Removable floor of a countertop cooker. It carries the electronics and stands on the feet.
- Datum: the hob's axis; x across, y to the rear; all in mm.
- Housing: front and rear walls with inner faces at y −244 and 264; outer sides at x ±190. Flanges inside the sides reach in to x ±172, rest on the floor and have M4 threads at x ±179, y −215, −65, 85, 235.
- Feet, M8: x ±152, y −200 and 232.
- Fan, 120 square, drawing air from below: centre (0, −92), M4 on a 105 square.
- M4 from below: duct (±71, −140 and −40), heat sink (±65, 0 and 170), coil posts (±93.5, ±54).
- M3: power supply from below (−160.5 and −83.5, 83.5 and 188.5); terminal strip from above (144.25 and 155.75, 150).
- 17 kg, with 1 kg of food, on four feet. No finger may pass. Hands lift the machine by its sides.

Everything here hangs on hole positions, and a laser puts them all in one flat blank. I use 304, 1.5 mm thick. Each foot carries 17 × 9.81 / 4 = 42 N, close to the screwed edges.

The plate is 376 by 506 mm, so it stays inside the housing's outline. Front and rear edges fold up into lips that stand 12 mm above the plate, 1 mm inside the walls. They stiffen the span between the feet. They are 340 mm long and so fit between the side flanges.

Under the fan, 44 slots of 21 × 6 mm give 5,200 mm² of inlet. At 6 mm they keep fingers out.

Screws from below pass through 4.5 and 3.4 mm holes, the feet through 8.5 mm. The terminal strip is fixed from above, so its two 4.2 mm holes take clinch nuts.

The side margins, the lips and the slots have their edges broken by 0.3 mm, because hands reach them.

The model, in FreeCAD:

```python
"""Floor."""

import math
import FreeCAD as App
import Part
from FreeCAD import Vector

sin = lambda degrees: math.sin(math.radians(degrees))
cos = lambda degrees: math.cos(math.radians(degrees))
polar = lambda r, degrees: (r * cos(degrees), r * sin(degrees))
corners = lambda x, y: [(sx * x, sy * y) for sx in (-1, 1) for sy in (-1, 1)]
CLEAR = {3: 3.4, 4: 4.5, 5: 6, 6: 6.6, 8: 8.5}  # clearance holes
CLINCH = {3: (4.2, 6.3, 1.5), 4: (5.4, 7.9, 2)}  # self-clinching nuts: shank, body, height
WIDTH, NOSE_Y, REAR_Y = 380, -245, 265
EDGE_BREAK = 0.3  # sheets too large to tumble have the cut edges that a hand meets broken as they are brushed
FLOOR_T = 1.5
CASE_SCREW_X, CASE_SCREW_YS = 179, (-215, -65, 85, 235)
FEET = [(x, y) for x in (-152, 152) for y in (-200, 232)]
FLOOR_LIP, FLOOR_LIP_W, FLOOR_PLAY = 12, 340, 2
FAN_Y = -92
FAN_PITCH = 105
INTAKE_SLOT, INTAKE_PITCH, INTAKE_COUNT = (21, 6), (24, 9.5), (4, 11)
DUCT_SCREW_X = 71
DUCT_SCREW_YS = (-140, -40)
SINK_Y = 85
SINK_SCREWS = corners(65, 85)
COIL_POST_R = 108
COIL_POST_ANGLES = (30, 150, 210, 330)
COIL_POSTS = [polar(COIL_POST_R, a) for a in COIL_POST_ANGLES]
SUPPLY_AT, SUPPLY_HOLES = (-122, 136), corners(52.5, 38.5)
STRIP_AT, STRIP_PITCH = (150, 150), 11.5


def rounded_block(front, rear, bottom, radius):
    """A block as wide as the lips and up to their top, with its front and rear bottom edges round."""
    block = Part.makeBox(FLOOR_LIP_W, rear - front, FLOOR_LIP - bottom, Vector(-FLOOR_LIP_W / 2, front, bottom))
    bends = [e for e in block.Edges if abs(e.CenterOfMass.x) < 0.1 and e.CenterOfMass.z < bottom + 0.1]
    return block.makeFillet(radius, bends)


def slot_overall(length, width, height):
    """A slot along x, centred on the origin, from z = 0 up."""
    x, r = (length - width) / 2, width / 2
    wire = Part.Wire([
        Part.LineSegment(Vector(-x, -r, 0), Vector(x, -r, 0)).toShape(),
        Part.Arc(Vector(x, -r, 0), Vector(x + r, 0, 0), Vector(x, r, 0)).toShape(),
        Part.LineSegment(Vector(x, r, 0), Vector(-x, r, 0)).toShape(),
        Part.Arc(Vector(-x, r, 0), Vector(-x - r, 0, 0), Vector(-x, -r, 0)).toShape(),
    ])
    return Part.Face(wire).extrude(Vector(0, 0, height))


CASE_SCREWS = [(s * CASE_SCREW_X, y) for s in (-1, 1) for y in CASE_SCREW_YS]
DUCT_SCREWS = [(s * DUCT_SCREW_X, y) for s in (-1, 1) for y in DUCT_SCREW_YS]
FAN_SCREWS = [(x, FAN_Y + y) for x, y in corners(FAN_PITCH / 2, FAN_PITCH / 2)]
SUPPLY_SCREWS = [(SUPPLY_AT[0] - y, SUPPLY_AT[1] + x) for x, y in SUPPLY_HOLES]
STRIP_SCREWS = [(STRIP_AT[0] + s * STRIP_PITCH / 2, STRIP_AT[1]) for s in (-1, 1)]
FLOOR_FRONT, FLOOR_REAR, FLOOR_W = NOSE_Y + FLOOR_PLAY, REAR_Y - FLOOR_PLAY, WIDTH - 2 * FLOOR_PLAY
SINK_FIXINGS = [(x, SINK_Y + y) for x, y in SINK_SCREWS]
FLOOR_HOLES = {CLEAR[4]: CASE_SCREWS + DUCT_SCREWS + FAN_SCREWS + SINK_FIXINGS + COIL_POSTS, CLEAR[3]: SUPPLY_SCREWS, CLEAR[8]: FEET, CLINCH[3][0]: STRIP_SCREWS}
brushed = True

setback = 2 * FLOOR_T
outside = rounded_block(FLOOR_FRONT, FLOOR_REAR, -FLOOR_T, 2 * FLOOR_T)
inside = rounded_block(FLOOR_FRONT + FLOOR_T, FLOOR_REAR - FLOOR_T, 0, FLOOR_T)
sheet = Part.makeBox(FLOOR_W, FLOOR_REAR - FLOOR_FRONT - 2 * setback - 2, FLOOR_T, Vector(-FLOOR_W / 2, FLOOR_FRONT + setback + 1, -FLOOR_T))
floor = outside.cut(inside).fuse(sheet).removeSplitter()

cutters = []
for d, places in FLOOR_HOLES.items():
    for x, y in places:
        cutters.append(Part.makeCylinder(d / 2, FLOOR_T + 2, Vector(x, y, -FLOOR_T - 1)))
slot = slot_overall(*INTAKE_SLOT, FLOOR_T + 2)
for i in range(INTAKE_COUNT[0]):
    for j in range(INTAKE_COUNT[1]):
        x = (i - (INTAKE_COUNT[0] - 1) / 2) * INTAKE_PITCH[0]
        y = FAN_Y + (j - (INTAKE_COUNT[1] - 1) / 2) * INTAKE_PITCH[1]
        cutters.append(slot.translated(Vector(x, y, -FLOOR_T - 1)))
floor = floor.cut(cutters)

if brushed:  # both margins, by which the machine is lifted, the lips, and the intake slots
    margins = [e for e in floor.Edges if isinstance(e.Curve, Part.Line) and abs(e.CenterOfMass.x) > FLOOR_LIP_W / 2 + 0.1 and e.Length > 2 * FLOOR_T]
    lips = [e for e in floor.Edges if e.CenterOfMass.z > FLOOR_LIP - 0.1 and e.Length > 2 * FLOOR_T]
    bottom = min(floor.Faces, key=lambda f: f.CenterOfMass.z)
    slots = [wire for wire in bottom.Wires if 2 * INTAKE_SLOT[0] < wire.Length < 3 * INTAKE_SLOT[0]]
    floor = floor.makeChamfer(EDGE_BREAK, margins + lips + [edge for wire in slots for edge in wire.Edges])

result = floor
Part.show(result)
```
